On a laser cutter's gantry, smoke rises through an opening in a shelf and must reach a hose collar without touching the optics. The passage is a welded box made of two shells and two flat sides. This is its rear and upper shell.

Datum is the centre of the opening (67 x 195 mm) on top of the box's foot. The collar is 174 mm ahead, in a lid 311 mm up. A foam ring on the lid, 150 mm outside, 121 mm bore and 14 mm thick, must be squeezed about 4 mm. The front shell's upright face is 35 mm ahead of the datum; its floor, at 244 mm height, runs forward to 254 mm. The side sheets' inner faces are 197.6 mm apart. Cables lie 46 mm behind the datum. There is light suction and warm, sooty air. 100 a year.

The shell closes three faces: the back, the roof and the front end. Folding them from one sheet leaves only the seams to the sides, the front shell and the foot to weld. I use 1.2 mm DC01, laser-cut, folded twice and painted; suction is low and the box shape is stiff.

The back stands 36 mm behind the datum, just outside the opening and clear of the cables. The roof is at 301 mm, which leaves 10 mm under the lid and squeezes the 14 mm foam by 4 mm. A 57 mm lip comes down at the front and rests on the front shell's floor.

The outlet is 121 mm, the ring's own bore. Around it the ring's outer edge stays on flat metal, with about 2.6 mm left before the front bend. Under the roof the passage is 55.6 x 197.6 mm, about 11,000 mm², close to the outlet's 11,500, so the smoke isn't throttled.

The model, in build123d:

```python
"""Riser back.

x runs forward from the gantry's rear face and z up from the ground under the machine; the brief's datum lies at x = 258, y = 0, z = 939.
"""

from build123d import *

ON_BASE = (Align.CENTER, Align.CENTER, Align.MIN)
THIN = 1.2
SKIN = 1.5
STIFF = 2
HOSE_D = 125
COLLAR = (432, 190)
RISER_X = (222, 294, 512)
RISER_Z = (1182, 1240)
RISER_W = 200
SHELF_Z = 935
SHELF_TOP = SHELF_Z + STIFF


def listed(value):
    return value if isinstance(value, (list, tuple)) else [value]


def on(homes, places):
    """The places, carried along by each home."""
    return [home * at for home in listed(homes) for at in listed(places)]


def raised(places, height):
    return on(places, Pos(0, 0, height))


def boss(d, z0, z1, places=Pos(), mode=Mode.ADD):
    with Locations(*raised(places, z0)):
        Cylinder(d / 2, z1 - z0, align=ON_BASE, mode=mode)


def drill(d, depth, places):
    boss(d, -depth, 0, places, Mode.SUBTRACT)


def outline(points, plane=Plane.XY):
    """A polygon, anticlockwise; a third number rounds that corner."""
    with BuildSketch(plane) as sketch:
        Polygon(*[p[:2] for p in points], align=None)
        for p in points:
            if len(p) > 2:
                fillet(sketch.vertices().sort_by_distance(p[:2])[0], p[2])
    return sketch.sketch


def folded(points, t, plane, radius=None):
    """The section of folded sheet. The metal lies left of the points; a third number is that corner's own inside radius."""
    face = [Vector(*p[:2]) for p in points]
    lefts = [Vector(0, 0, 1).cross((b - a).normalized()) for a, b in zip(face, face[1:])]
    front, back = [points[0]], [tuple(face[0] + lefts[0] * t)[:2]]
    for p, corner, a, b in zip(points[1:], face[1:], lefts, lefts[1:]):
        r, to_left = p[2] if len(p) > 2 else radius or t, a.cross(b).Z > 0
        front.append((*p[:2], r + t * to_left))
        back.append((*tuple(corner + (a + b) * (t / (1 + a.dot(b))))[:2], r + t * (not to_left)))
    return outline([*front, points[-1], tuple(face[-1] + lefts[-1] * t)[:2], *back[::-1]], plane)


RISER_OUTER = [(RISER_X[2], RISER_Z[0] + THIN), (RISER_X[2], RISER_Z[1]), (RISER_X[0], RISER_Z[1]), (RISER_X[0], SHELF_TOP + STIFF)]

with BuildPart() as back:
    extrude(folded(RISER_OUTER, THIN, Plane.XZ), RISER_W / 2 - THIN, both=True)
    drill(HOSE_D - 1 - 2 * SKIN, THIN, Pos(COLLAR[0], 0, RISER_Z[1]))

result = back.part
```
